The upper rear of a pusher UAV's engine cowl must lift off so that the carburettor can be reached and the wing taken off, with the propeller still fitted; 60 are needed a year. The fixed cowl's wall is 1.5 mm thick and its upper edge lies 395.5 mm above the runway ahead of a step and 375.8 mm behind it, with the step 392 mm behind the wing's leading edge; the cover continues the cowl's curved outside and runs forward over the wing's rear. Four M3 inserts wait in lugs on the cowl that stand up inside the cover's wall, two a side, about 412 and 504 mm behind the leading edge, the front face of the spinner's backplate lies at 537 mm and the propeller's at 540 mm, and the cover sees engine vibration, oil, sun and about 20 N of suction.

Access settles where this cover ends. It stops at 533 mm, 4 mm ahead of the spinner's backplate and 7 mm ahead of the propeller, so it lifts straight up past both. It takes in all of the cowl that lies over the wing or in its way aft, so the wing can slide back and rise once it is off.

The shape curves both ways and has a stepped edge. A formed sheet would need its own tool and a trimming jig; sintered PA12 needs neither and gives the edge directly. White paint protects it.

The wall is 1.5 mm, like the cowl's, so the outside runs on without a ledge. A gap of 0.4 mm along the joint keeps its edges apart, and 0.32 mm is kept to the wing's skin. The cowl's lugs lie only 0.06 mm inside the cover's wall, which draws in by about 0.31 mm toward its lower edge. The front two lugs stand up to 14 mm above this edge. The cowl's axis is tilted by 4 degrees, so a cover that lifts straight up by 14 mm also moves 14 x sin 4° = 1 mm aft along it, where the lugs stand 0.20 mm further in. So the edge rubs over them by about 0.31 - 0.20 - 0.06 = 0.05 mm as drawn. Sintering can add a few tenths, and the thin wall springs that far.

Four M3 screws in 3.4 mm holes hold the cover against the 20 N of suction. Spread evenly, this acts about 380 mm behind the leading edge, ahead of all four. The front pair then carries 20 x (504 - 380) / (504 - 412) = 27 N, about 14 N a screw, and the rear pair 7 N the other way, about 4 N a screw; both are little for an M3 screw. The threads stay in the cowl, so the cover itself is a plain shell.

CAD program (CadQuery, mm):

```python
"""Cowl cover. It lifts off with the propeller in place, opens the carburettor to the hand and frees the wing."""

import math
import cadquery as cq

SEAM = 0.16  # between two shells
CLEAR = {2.2: 2.4, 3: 3.4, 4: 4.5, 5: 5.5}  # screw: clearance hole
ROOT_CHORD = 385
WING = cq.Location((0, 0, 424), (1, 0, 0), -4)
TRAILING = 2
CENTRE = (ROOT_CHORD, 0.15, 0.04)  # chord, thickness and camber
POD = cq.Location((0, -766, 312), (1, 0, 0), 4)
POD_DRAFT = 0.04  # share of the width that the shell loses toward its bottom
POD_WALL, HATCH_END, SHELL_END, COWL_END = 1.5, 740, 1150, 533
SPINE_EDGE = 1.7
COWL_SPLIT, COWL_STEP, COWL_GAP = (395.7, 376), 392, 0.4  # height of the joint's middle ahead of its step and behind it; the cover's edge lies half the gap higher
COWL_LUGS = [(1180, -2), (1272, 38)]
POD_ROWS = [
    (0, 0, 0, 0, 0, 2, 2.2),
    (20, 37, 42, -48, 0, 2, 2.2),
    (70, 68, 85, -85, 0, 2, 2.3),
    (160, 100, 125, -114, 0, 2, 2.4),
    (280, 121, 144, -130, 0, 2.1, 2.6),
    (430, 128, 136, -140, 0, 2.1, 2.9),
    (600, 128, 112, -147, 0, 2.2, 3.3),
    (760, 128, 84, -154, 0, 2.2, 3.8),
    (950, 121, 73, -165, 0, 1.8, 4),
    (1150, 102, 42, -184, 0, 1.6, 3.4),
    (1230, 83, 14, -188, -25, 1.7, 2.8),
    (1320, 42, -19, -156, -64, 2, 2.2),
]
THRUST_Z = 344


def blend(rows, at, key=lambda v: v):
    """The row at this value of the first column, on curves that pass through all rows and never overshoot them."""
    keys, at = [key(row[0]) for row in rows], key(at)
    rates = [[(v - u) / (k1 - k0) for u, v in zip(a[1:], b[1:])] for a, b, k0, k1 in zip(rows, rows[1:], keys, keys[1:])]
    slopes = [rates[0], *([2 * p * q / (p + q) if p * q > 0 else 0 for p, q in zip(a, b)] for a, b in zip(rates, rates[1:])), rates[-1]]
    k = min(max(sum(at >= v for v in keys) - 1, 0), len(rows) - 2)
    h = keys[k + 1] - keys[k]
    t = (at - keys[k]) / h
    return [(1 + 2 * t) * (1 - t) ** 2 * a + t * (1 - t) ** 2 * h * p + t * t * (3 - 2 * t) * b + t * t * (t - 1) * h * q
            for a, b, p, q in zip(rows[k][1:], rows[k + 1][1:], slopes[k], slopes[k + 1])]


def steps(first, last, count):
    return [first + (last - first) * k / count for k in range(count + 1)]


def curve(points):
    """A spline with evenly spaced parameters, so that like sections loft point to point."""
    return cq.Edge.makeSpline([cq.Vector(p) for p in points], parameters=[float(k) for k in range(len(points))])


def closed(*runs):
    """A closed wire of splines through these runs of points, with straight lines over the gaps between them."""
    edges = []
    for run, after in zip(runs, (*runs[1:], runs[0])):
        if len(run) > 1:
            edges.append(curve(run))
        end, start = cq.Vector(run[-1]), cq.Vector(after[0])
        if (end - start).Length > 1e-6:
            edges.append(cq.Edge.makeLine(end, start))
    return cq.Wire.assembleEdges(edges)


def prism(wire, along):
    return cq.Solid.extrudeLinear(cq.Face.makeFromWires(wire), cq.Vector(along))


def region(x=(-2000, 2000), y=(-2000, 2000), z=(-2000, 2000)):
    """The block between these limits."""
    return cq.Workplane(origin=(x[0], y[0], z[0])).box(x[1] - x[0], y[1] - y[0], z[1] - z[0], centered=False)


def point(place, at):
    return cq.Vector((place * cq.Location(at)).toTuple()[0])


def foil(chord, thick, camber, t, side, inset=0.0):
    """A point of a four-digit NACA section, t squared along its chord, on the top (side 1) or the bottom (-1)."""
    def outside(t):
        u = t * t
        half = 5 * thick * chord * (0.2969 * t - 0.126 * u - 0.3516 * u**2 + 0.2843 * u**3 - 0.1036 * u**4) + TRAILING / 2 * u
        mean = camber * chord * (1 - ((u - 0.4) / (0.4 if u < 0.4 else 0.6)) ** 2)
        return cq.Vector(chord * u, mean + side * half)

    along = (outside(t + 1e-4) - outside(t - 1e-4)).normalized()
    return outside(t) + cq.Vector(along.y, -along.x) * (side * inset)


def panel_height(panel, y):
    """Height of a panel's top skin at y."""
    t = 0.7
    for _ in range(6):
        here, on = foil(*panel, t, 1), foil(*panel, t + 1e-3, 1)
        t += (y - here.x) * 1e-3 / (on.x - here.x)
    return here.y + SEAM / 2


def whole_foil(x, chord, thick, camber, inset=0.0, reach=(0, 1)):
    """A closed section at x."""
    top, bottom = ([(x, p.x, p.y) for p in (foil(chord, thick, camber, t, side, inset) for t in steps(*reach, 12))] for side in (1, -1))
    return closed(top, bottom[::-1])


def wing_room(gap):
    """The room that the centre wing takes in the pod."""
    return cq.Workplane(obj=prism(whole_foil(-200, *CENTRE, -gap, (0, 1.001)), (400, 0, 0)).moved(WING))


def pod_point(d, angle, inset=0.0):
    """A point of the pod, d from the nose and this far round from the left seam (degrees, positive upward)."""
    def outside(d, angle):
        half, top, bottom, mid, above, below = blend(POD_ROWS, d, math.sqrt)
        c, s = math.cos(math.radians(angle)), math.sin(math.radians(angle))
        high, n = (top - mid, above) if s > 0 else (mid - bottom, below)
        r = (abs(c) ** n + abs(s) ** n) ** (-1 / n)
        return cq.Vector(half * r * c * (1 + POD_DRAFT * r * min(s, 0)), 0, mid + high * r * s)

    here = outside(d, angle)
    if not inset:
        return here + cq.Vector(0, d, 0)
    along = (outside(d, angle + 0.001) - outside(d, angle - 0.001)).normalized()
    out = cq.Vector(along.z, 0, -along.x)
    slope, back = (outside(d + 0.01, angle) - here).dot(out) / 0.01, inset * math.exp(-d / 40)
    return here + out * (slope * back - inset * math.hypot(1, slope)) + cq.Vector(0, d + back, 0)


def pod_arc(d, side, inset=0.0):
    return [pod_point(d, side * angle, inset) for angle in steps(0, 180, 24)]


def pod_rear(inset=0.0):
    """The pod's body from the hatch aft."""
    sections = [closed(pod_arc(d, 1, inset), pod_arc(d, -1, inset)[::-1]) for d in steps(HATCH_END - 100, POD_ROWS[-1][0] + 20, 35)]
    return cq.Workplane(obj=cq.Solid.makeLoft(sections).moved(POD))


def pod_spot(d, angle):
    """A plane on the pod's skin, in the pod's frame, with z pointing out and x aft."""
    aft, round_ = pod_point(d + 1, angle) - pod_point(d - 1, angle), pod_point(d, angle + 0.1) - pod_point(d, angle - 0.1)
    return cq.Plane(pod_point(d, angle), aft, aft.cross(round_))


def spine_foot(angle, rise):
    """The point of the pod's top, this far round from the left seam, that stands so high above the wing, in the wing's frame."""
    front, rear = HATCH_END + 150, SHELL_END
    for _ in range(20):
        d = (front + rear) / 2
        at = point(WING.inverse * POD, pod_point(d, angle))
        front, rear = (d, rear) if at.z < panel_height(CENTRE, at.y) + rise else (front, d)
    return at


def cowl_skin():
    """The engine cowl and its cover in one, with the spine that runs forward over the wing."""
    room = pod_rear(POD_WALL).cut(region(y=(COWL_END - POD_WALL, 700), z=(THRUST_Z - 36, 500)))

    feet = [spine_foot(90 + turn, min(SPINE_EDGE, (50 - abs(turn)) / 8)) for turn in steps(-50, 50, 10)]
    edge = [(foot.x, foot.y) for foot in feet]
    corners = [(-200, edge[0][1]), (-200, 500), (200, 500), (200, edge[0][1])]
    spine = prism(closed(edge, *([corner] for corner in corners)), (0, 0, 200)).moved(WING)
    ahead = cq.Workplane(obj=region(y=(0, SHELL_END + 2 * SEAM)).val().moved(POD)).cut(cq.Workplane(obj=spine))

    return (
        pod_rear()
        .cut(region(y=(COWL_END, 700)))
        .cut(ahead)
        .cut(room)
        .cut(wing_room(0.4))
    )


def cover_room(grow):
    """What the cowl's cover takes of it: all that lies over the wing or in its way aft, and the deck over the engine."""
    front, rear = COWL_SPLIT
    return region(z=(front - grow, 600)).union(region(y=(COWL_STEP - grow, 700), z=(rear - grow, 600)))


def cover_screws():
    return [pod_spot(d, 90 - side * (90 - angle)) for d, angle in COWL_LUGS for side in (1, -1)]


result = cowl_skin().intersect(cover_room(-COWL_GAP / 2))
for spot in cover_screws():
    hole = cq.Workplane(spot).circle(CLEAR[3] / 2).extrude(3, both=True)
    result = result.cut(cq.Workplane(obj=hole.val().moved(POD)))
```
